Each wheel of a toy rover needs a short shaft that carries wheel and drive gear, 400,000 a year in all.

Take the inner end of the case's bearing as zero and measure outward. The case's bearing, bore 2.6 mm, ends in a boss face at 1.8. The gear's bore is 2.94 mm, chamfered to 3.54 at its inner mouth, and its hub may sit from 2.75 to 5.05. The cover's bearing, bore 3.1 mm, runs from 5.2 to 8.6. The wheel's blind bore, 2.46 mm, runs from 8.9 to 12.7, and the wheel's middle is at 13.75. A fixed wall stands 0.4 mm inside zero.

The gear goes on first, then the cover, then the wheel, all from outside. A child who leans on a corner of the roof loads the wheel with 87 N. Wheel and gear must not slip or come off under a 67 N pull. Indoor use, greased, 69 rpm.

At 400,000 a year a headed blank beats turning, and the collar comes almost free. The steel is C10C, nickel-plated against rust.

The shaft is 12.6 mm long and steps down toward the wheel: 3 mm under gear and cover, then 2.5 mm. Gear and cover therefore pass freely over the wheel's seat, and the wheel stops on the shoulder. The inner end is 2.5 mm as well, for the case's bearing.

A collar, 4.2 mm across and 0.8 thick, sits between case and gear. Under a 67 N pull it presses on the gear's hub, inside which the bore is chamfered, with 67 / 4.0 mm² = 17 MPa, and the gear leans on the cover.

The shoulder is the weakest section: 87 N × 4.85 mm / 1.53 mm³ = 276 MPa, not far below where headed mild steel yields, so this is to be tested. Knurls, rolled on after heading, grip the plastic bores of gear and wheel. A plain shaft would have only 0.06 mm of press in the gear and 0.04 in the wheel, too little to trust against slipping. The knurls are 3.2 mm across from 3.05 to 4.9 under the gear, and 2.7 mm across from 9.2 to 12.2 under the wheel. That makes 0.26 and 0.24 mm of press, and the gear's bore still passes over the wheel's knurl. Their grooves sink 0.1 mm into the shaft but run along it, and the wheel's begin where its load bends the shaft 6% less than at the shoulder, so they hardly weaken it. Only this grip holds the wheel against the 67 N pull, so that is to be tested too.

The part in CadQuery (millimetres):

```python
"""Wheel shaft."""

import cadquery as cq

HUB_Y = 26.5
JOURNAL_D = 3
SHAFT_END_D = 2.5
LEG_IN_Y = 19
RIM_Y = 22.8
FLOAT = 0.15
AXLE_BOSS_H = 0.4
SHAFT_Y, COLLAR_D, COLLAR_T = (17.5, 30.1), 4.2, 0.8
KNURL_H, KNURL_RIDGES = 0.1, (24, 20)  # the ridges stand so far over the shaft, and the grooves between them sink as far into it


SHAFT_L, COLLAR_Z, SHOULDER_Z = (y - SHAFT_Y[0] for y in (SHAFT_Y[1], LEG_IN_Y + AXLE_BOSS_H + FLOAT, HUB_Y))
SHAFT_PROFILE = ((0, 0), (SHAFT_END_D / 2 - 0.2, 0), (SHAFT_END_D / 2, 0.2), (SHAFT_END_D / 2, COLLAR_Z), (COLLAR_D / 2, COLLAR_Z), (COLLAR_D / 2, COLLAR_Z + COLLAR_T),
                 (JOURNAL_D / 2, COLLAR_Z + COLLAR_T), (JOURNAL_D / 2, SHOULDER_Z), (SHAFT_END_D / 2, SHOULDER_Z), (SHAFT_END_D / 2, SHAFT_L - 0.3),
                 (SHAFT_END_D / 2 - 0.2, SHAFT_L), (0, SHAFT_L))
SHAFT_KNURLS = ((COLLAR_Z + COLLAR_T + 0.3, RIM_Y - 0.3 - SHAFT_Y[0]), (SHOULDER_Z + 0.3, SHAFT_L - 0.3))  # under the gear and under the wheel


def make_wheel_shaft():
    """Stepped, so that gear and cover pass over the wheel's knurl and the wheel stops on a shoulder. The knurls are rolled on after heading.

    z runs outward from the shaft's inner end, which lies 0.1 inside the brief's zero. The Y values above count from the toy's centre plane, where that zero is 17.6.
    """
    shaft = cq.Workplane("XZ").polyline(SHAFT_PROFILE).close().revolve(360, (0, 0), (0, 1))
    for diameter, ridges, (z0, z1) in zip((JOURNAL_D, SHAFT_END_D), KNURL_RIDGES, SHAFT_KNURLS):
        crest = diameter / 2 + KNURL_H
        plane = cq.Workplane("XY", origin=(0, 0, z0))
        shaft = shaft.union(plane.circle(crest).extrude(z1 - z0))
        grooves = (
            cq.Sketch()
            .parray(crest, 0, 360, ridges)
            .polygon([(-2 * KNURL_H, -0.05), (0.05, -0.2), (0.05, 0.2), (-2 * KNURL_H, 0.05), (-2 * KNURL_H, -0.05)])
        )
        shaft = shaft.cut(plane.placeSketch(grooves).extrude(z1 - z0))
    return shaft


result = make_wheel_shaft()
```
